- Purpose: passes the swing of a cross shaft to a crown gear at right angles, in the self-steering of a kit car.
- The crown gear has 24 radial teeth of module 1, and its pitch plane lies 12 mm from this shaft's axis. The ratio is 1:1. Its teeth are 11 to 12.8 mm from its own axis, which passes 12 mm from the middle of this gear's lane and 3.2 mm above this shaft's axis.
- The shaft is a cross axle, 4.7 mm over the tips with 1.86 mm arms. It swings ±131°, about once a second.
- The lane between two beams is 8.2 mm wide.
- Torque: 4 mN m at work, 9 mN m if the steering is blocked.
- The brand also wants the gear to take pins in 4.9 mm holes on the 8 mm grid, for other models.
- Dry, indoors; 100,000 a year.

A pitch plane at 12 mm and module 1 give 24 teeth. The load is light: 9 mN m / 12 mm = 0.75 N on a tooth. Stiffness and a true shape matter more than strength, so I choose acetal, injection moulded through a pin gate in the hub.

The teeth are 3.8 mm wide, twice the length of the crown's teeth, so small sideways errors do no harm. The hub is 7.8 mm long, fills the lane and keeps the gear in its middle.

A 1.8 mm web joins hub and rim and avoids a thick, sinking disc. Four pin holes stand on an 8 mm square, in 5.8 mm long bosses. Plain holes would not take the system's pin: its 6 mm collar would overlap the hub by 1 mm and stop on the hub's end, 0.8 mm short of its seat, so the barb would stay inside the hole. Each hole therefore has a recess 6.2 mm across and 0.8 mm deep at both ends of the hub, as in the system's beams. The walls left there are thin, 0.3 mm beside the slot, but only 0.8 mm high, and the rest of the hub carries the torque.

The cross bore grips the axle's tips by 0.02 mm. Acetal is stiff, so a slot, 9.4 × 1.2 mm, runs right through the hub and lets it spring as a child pushes the gear on.

The model, in CadQuery:

```python
"""Gear 24."""

from math import acos, cos, degrees, pi, radians, sin, tan
import cadquery as cq

PITCH = 8
GAP = 0.1  # each piece stands this far inside its grid cell
GRIP = 0.02  # interference of what a hand slides along an axle, as the system's pieces hold +-0.01
HOLE_D = 4.9  # the system's pin and axle hole
HOLE_BOSS_D = 6.9
RECESS_D = 6.2  # takes a pin's collar or its barb
RECESS_H = 0.8
UNIT = PITCH - 2 * GAP
AXLE_D = 4.7
AXLE_ARM = 1.86
CROSS_D = AXLE_D - GRIP  # the system's cross bore grips an axle's tips only
CROSS_ARM = AXLE_ARM + GRIP  # its flanks are free, and carry the torque
RELIEF_L, RELIEF_W = 9.4, 1.2  # a slot through a gear's bore lets the hub spring
HUB_D = 7.4
LEAD_IN = 0.3
MODULE = 1
PRESSURE_ANGLE = 25
ADDENDUM = 0.9
DEDENDUM = 1.15
TOOTH_THINNING = 0.1  # half the backlash of a pair
GEAR_FACE = 3.8
GEAR_WEB = 1.8
GEAR_RIM = 2
GEAR_BOSS_L = 5.8
GEAR_TEETH = 24


def step(a, length, angle):
    return a[0] + length * cos(radians(angle)), a[1] + length * sin(radians(angle))


def cross_bore(length, tips=CROSS_D):
    """A cross bore along z, about z = 0, with a lead-in at each mouth."""
    bore = (
        cq.Workplane("XY")
        .box(tips + 1, CROSS_ARM, length)
        .union(cq.Workplane("XY").box(CROSS_ARM, tips + 1, length))
        .intersect(cq.Workplane("XY").cylinder(length, tips / 2))
    )
    for side in (-1, 1):
        mouth = cq.Solid.makeCone(
            1.4,
            1.4 + LEAD_IN,
            LEAD_IN,
            cq.Vector(0, 0, side * (length / 2 - LEAD_IN)),
            cq.Vector(0, 0, side),
        )
        bore = bore.union(cq.Workplane(obj=mouth))
    return bore


def toothed(teeth, module=MODULE, pressure_angle=PRESSURE_ANGLE):
    """Outline of a spur gear: involute flanks as arcs, radial below the base circle."""
    pitch_r, angle = module * teeth / 2, radians(pressure_angle)
    base_r, root_r, tip_r = pitch_r * cos(angle), pitch_r - DEDENDUM * module, pitch_r + ADDENDUM * module
    middle_r = (base_r + tip_r) / 2

    def flank(r, side, middle):
        roll = acos(min(base_r / r, 1))
        half = (pi / 2 - TOOTH_THINNING) / teeth + tan(angle) - angle - tan(roll) + roll
        return step((0, 0), r, middle + side * degrees(half))

    outline = cq.Workplane("XY").moveTo(*flank(root_r, 1, -360 / teeth))
    for k in range(teeth):
        middle = k * 360 / teeth
        outline = (
            outline.lineTo(*flank(root_r, -1, middle))
            .lineTo(*flank(base_r, -1, middle))
            .threePointArc(flank(middle_r, -1, middle), flank(tip_r, -1, middle))
            .lineTo(*flank(tip_r, 1, middle))
            .threePointArc(flank(middle_r, 1, middle), flank(base_r, 1, middle))
            .lineTo(*flank(root_r, 1, middle))
        )
    return outline.close()


INNER_HOLES = [(x * PITCH / 2, y * PITCH / 2) for x in (-1, 1) for y in (-1, 1)]

teeth = GEAR_TEETH
hub = UNIT
holes = INNER_HOLES

part = toothed(teeth).extrude(GEAR_FACE / 2, both=True)
for side in (-1, 1):
    part = part.cut(
        cq.Workplane("XY", origin=(0, 0, side * GEAR_WEB / 2))
        .circle(MODULE * teeth / 2 - DEDENDUM - GEAR_RIM)
        .extrude(side * GEAR_FACE)
    )

bosses = cq.Workplane("XY").pushPoints(holes).circle(HOLE_BOSS_D / 2).extrude(min(hub, GEAR_BOSS_L) / 2, both=True)
part = part.union(bosses).union(cq.Workplane("XY").cylinder(hub, HUB_D / 2))

part = part.cut(cq.Workplane("XY").pushPoints(holes).circle(HOLE_D / 2).extrude(hub, both=True))
for side in (-1, 1):  # lets a pin's collar into the hub's ends
    part = part.cut(
        cq.Workplane("XY", origin=(0, 0, side * hub / 2))
        .pushPoints(holes)
        .circle(RECESS_D / 2)
        .extrude(RECESS_H, both=True)
    )

part = part.cut(cross_bore(hub))
part = part.cut(cq.Workplane("XY").slot2D(RELIEF_L, RELIEF_W).extrude(hub, both=True))

result = part
```
